This is the top of a scissor lift that presses a radar head against a drain's wall, 40 a year, wet and often dirty. From its centre, with X across and Y along, the underside takes pivot blocks at (±56, -115), rails 13 mm wide at X ±75.6 from Y -64 to 125, a screw bearing block at (0, 120) and a gearbox 66 mm wide from Y -92 to -60; the top takes the head's pedestal, 22 x 40 mm at the centre with posts at (0, ±16), and a switch on spacers at (-30, -13) and (-30, -3), and a cable with its grommet passes at (-42, -66). It sees 200 N straight down at the centre, with supports at the pivots and at sliders as far away as Y 105, and may be 280 mm long at most.

All neighbours sit on two flat faces, so a flat plate is enough: 5 mm 6061, cut by laser, with the screw holes drilled and tapped afterwards.

It is 250 mm long, just enough to back the rails to their ends, and 186 mm wide, 11 mm beyond them on each side.

Six windows with 6 mm corners take out weight between the fixings. At the centre 130 mm of width remains. With the sliders farthest out, 200 N give 200 x 115 x 105 / 220 = 11 N m, which is 20 MPa in 130 x 5 mm.

Rails, blocks and switch are screwed into threads cut through the plate, so no nuts stand in the way of the head. The gearbox screws come from above and are countersunk. The cable hole is 13 mm, for a rubber grommet.

The model, in FreeCAD:

```python
"""Platform."""

import math
import FreeCAD as App
import Part
from FreeCAD import Vector

LINK_L = 224
STAGE_LOW = 44
STAGE_HIGH = 212.5
PIVOT_Y = -115
PLATFORM_T = 5
PLATFORM_HALF = (93, 125)
LINK_X = 51
LINK_W = 16
SPAN_LOW, SPAN_HIGH = (math.sqrt(LINK_L**2 - h**2) for h in (STAGE_LOW, STAGE_HIGH))
SLIDER_L = 20
SLIDER_W = 10
RAIL_W = 13
RAIL_GROOVE = 8.1
RAIL_FROM, RAIL_TO = PIVOT_Y + SPAN_HIGH - SLIDER_L / 2, PIVOT_Y + SPAN_LOW + SLIDER_L / 2
RAIL_SCREWS = (RAIL_FROM - 5.5, RAIL_TO + 5.5)
TOP_SLIDER_X = LINK_X + LINK_W + 0.1
BLOCK_SCREW_Y = 6.8
TOP_BLOCK_X = 55.95
SCREW_END_Y = 120
LIFT_SCREWS = [(x, y) for x in (-25, 25) for y in (-82, -66)]
POST_Y = 16
CONTACT_AT = (-30, -8)
CONTACT_HOLES = (-5, 5)
CLEARANCE = {4: 4.5, 5: 5.5}


def prism(x0, x1, y0, y1, r):
    """A block as thick as the platform, with rounded upright edges."""
    box = Part.makeBox(x1 - x0, y1 - y0, PLATFORM_T, Vector(x0, y0, 0))
    return box.makeFillet(r, [e for e in box.Edges if e.BoundBox.ZLength > PLATFORM_T / 2])


def hole(places, d):
    """Cutters for straight holes through the platform."""
    return [Part.makeCylinder(d / 2, PLATFORM_T, Vector(x, y, 0)) for x, y in places]


def countersunk(places, m):
    """For ISO 10642 screws whose heads lie flush with the top face."""
    r = CLEARANCE[m] / 2
    lead = 2.24 * m / 2 - r
    z = PLATFORM_T - lead
    return [
        Part.makeCylinder(r, z, Vector(x, y, 0)).fuse(Part.makeCone(r, r + lead, lead, Vector(x, y, z)))
        for x, y in places
    ]


def pivot_screws(x, y, across=False):
    return [(x + d, y) if across else (x, y + d) for d in (-BLOCK_SCREW_Y, BLOCK_SCREW_Y)]


def rail_x(slider_x):
    """The middle of the rail that takes this slider."""
    return slider_x + SLIDER_W + 0.1 - RAIL_GROOVE + RAIL_W / 2


RADAR_CABLE_HOLE = (-42, -66)

platform = prism(-PLATFORM_HALF[0], PLATFORM_HALF[0], -PLATFORM_HALF[1], PLATFORM_HALF[1], 2)
cutters = []
for x0, x1, y0, y1 in ((-62, -16, 36, 108), (16, 62, 36, 108), (-82, -56, -100, -70), (56, 82, -100, -70), (-62, -34, -36, 24), (34, 62, -36, 24)):
    cutters.append(prism(x0, x1, y0, y1, 6))
cutters += hole([(s * rail_x(TOP_SLIDER_X), y) for s in (-1, 1) for y in RAIL_SCREWS], 4)
blocks = [*pivot_screws(-TOP_BLOCK_X, PIVOT_Y), *pivot_screws(TOP_BLOCK_X, PIVOT_Y), *pivot_screws(0, SCREW_END_Y, across=True)]
cutters += hole(blocks, 3)
cutters += countersunk(LIFT_SCREWS, 4)
cutters += hole([(0, s * POST_Y) for s in (-1, 1)], CLEARANCE[5])
cutters += hole([(CONTACT_AT[0], CONTACT_AT[1] + y) for y in CONTACT_HOLES], 3)
cutters += hole([RADAR_CABLE_HOLE], 13)

result = platform.cut(cutters).removeSplitter()
Part.show(result)
```
